At a rack server's left front corner this bracket meets the rack post and carries a latch and a control panel. Rails carry the weight. Datum: centre line (x, outwards), chassis front (y), underside (z), in mm.

- Chassis wall: x = 219, stepping in above z = 145. M3 studs at y = 19.5, z = 48.5, 81, 96, 124, ending at x = 223.8, with nuts 2.4 high.
- Rack post: face y = 11; behind it nothing beyond x = 225. Panel edge x = 241.3, top z = 176. Rail pegs need 7 mm holes at x = 232.55, z = 110.2 and 138.8.
- Plastic cover: on y = 9, z = 88 to 176. Countersunk 3 mm screws from behind, flush, at x = 231.3, z = 99.5 and 168.
- Control board posts: 4.2 holes at (x, z) = (227.6, 144) and (230.5, 118.5).
- Latch: inner face x = 221.3, y = −17.8 to −4, z = 44 to 86. Pivot post hole 4.2 at y = −9.4, z = 78; stop pins, shank 2.5, at y = −14.55, z = 51 and 63.
- Visible, beside black plastic; 3,000 a year.

Cover and rack post leave 2 mm between them, and the flush screws need it. A 90-degree countersink of 6.1 over a 3.4 hole is 1.35 mm deep, so 1.2 mm sheet would be cut through. At 2 mm, the nuts on the leg end at x = 223.4 and the studs at 223.8, still inside the 225 limit.

The bracket is laser-cut from DC01 steel, bent once, countersunk, tumbled and painted black.

The leg lies on the chassis wall and the flange between cover and rack post. The bend runs only from z = 88 to 142, since the wall steps in above. From there the flange goes on alone to z = 176.

Below z = 88 there is no flange, which leaves that space to the latch. Instead the leg reaches forward to y = −18.8, 1 mm beyond the latch, and carries its pivot and both stop pins. Its face at x = 221 leaves the latch 0.3 mm to turn freely.

CAD program (CadQuery, mm):

```python
"""Left ear bracket."""

import cadquery as cq

WIDTH = 438
HEIGHT = 176
OUT = WIDTH / 2
STEP_Z = 145
M3_CLEAR, CLINCH_HOLE = 3.4, 4.2
STUD_SHANK = 2.5
EAR_OUT = 482.6 / 2
EAR_BACK = 9
EAR_Z = 88
EAR_T = 2
EAR_IN = OUT + 0.3
EAR_X = (EAR_IN + EAR_OUT) / 2
RACK_HOLES = [(465.1 / 2, z) for z in (110.2, 138.8)]  # they take the pegs of the rails, and the latches hold the server in
EAR_STUDS, EAR_SCREWS = [(19.5, z) for z in (48.5, 81, 96, 124)], [(EAR_X + 1, 99.5), (EAR_X + 1, 168)]
LATCH_Y = (-17.8, -4)
LATCH_Z = (44, 86)
LATCH_PIVOT = (-9.4, 78)
LATCH_STOPS = [(-14.55, z) for z in (51, 63)]  # one for the latch, one for the fixed leg of its spring
PANEL_POSTS = [(-227.6, 144), (-230.5, 118.5)]

leg, flange = (OUT, OUT + EAR_T), (EAR_BACK, EAR_BACK + EAR_T)
bend_x, bend_y = OUT + 2 * EAR_T, EAR_BACK + 2 * EAR_T

# Sheet bent at an inner radius of one thickness
fold = (
    cq.Workplane("XY", origin=(0, 0, EAR_Z))
    .moveTo(leg[0], 26)
    .lineTo(leg[0], bend_y)
    .tangentArcPoint((bend_x, flange[0]), relative=False)
    .lineTo(EAR_OUT, flange[0])
    .lineTo(EAR_OUT, flange[1])
    .lineTo(bend_x, flange[1])
    .tangentArcPoint((leg[1], bend_y), relative=False)
    .lineTo(leg[1], 26)
    .close()
    .extrude(STEP_Z - 3 - EAR_Z)
)

ear = cq.Workplane("XY", origin=(bend_x, flange[0], EAR_Z)).box(
    EAR_OUT - bend_x, EAR_T, HEIGHT - EAR_Z, centered=False
)

latch_leg = (
    cq.Workplane("YZ", origin=(leg[0], 0, 0))
    .polyline([
        (LATCH_Y[0] - 1, LATCH_Z[0]),
        (26, LATCH_Z[0]),
        (26, EAR_Z),
        (bend_y, EAR_Z),
        (bend_y, LATCH_Z[1] - 1),
        (LATCH_Y[0] - 1, LATCH_Z[1] - 1),
    ])
    .close()
    .extrude(EAR_T)
)

bracket = fold.union(ear).union(latch_leg)

# Holes through the leg
for points, d in [(EAR_STUDS, M3_CLEAR), ([LATCH_PIVOT], CLINCH_HOLE), (LATCH_STOPS, STUD_SHANK)]:
    bracket = bracket.cut(
        cq.Workplane("YZ", origin=(leg[0], 0, 0)).pushPoints(points).circle(d / 2).extrude(EAR_T)
    )

# Holes through the flange
for points, d in [(RACK_HOLES, 7), ([(-x, z) for x, z in PANEL_POSTS], CLINCH_HOLE)]:
    bracket = bracket.cut(
        cq.Workplane("XZ", origin=(0, flange[1], 0)).pushPoints(points).circle(d / 2).extrude(EAR_T)
    )

bracket = (
    bracket.copyWorkplane(cq.Workplane("ZX", origin=(0, flange[1], 0)))
    .pushPoints([(z, x) for x, z in EAR_SCREWS])
    .cskHole(M3_CLEAR, 6.1, 90)
)

# Built with x outwards, then mirrored to the left side, where x is negative
result = bracket.mirror("YZ")
```
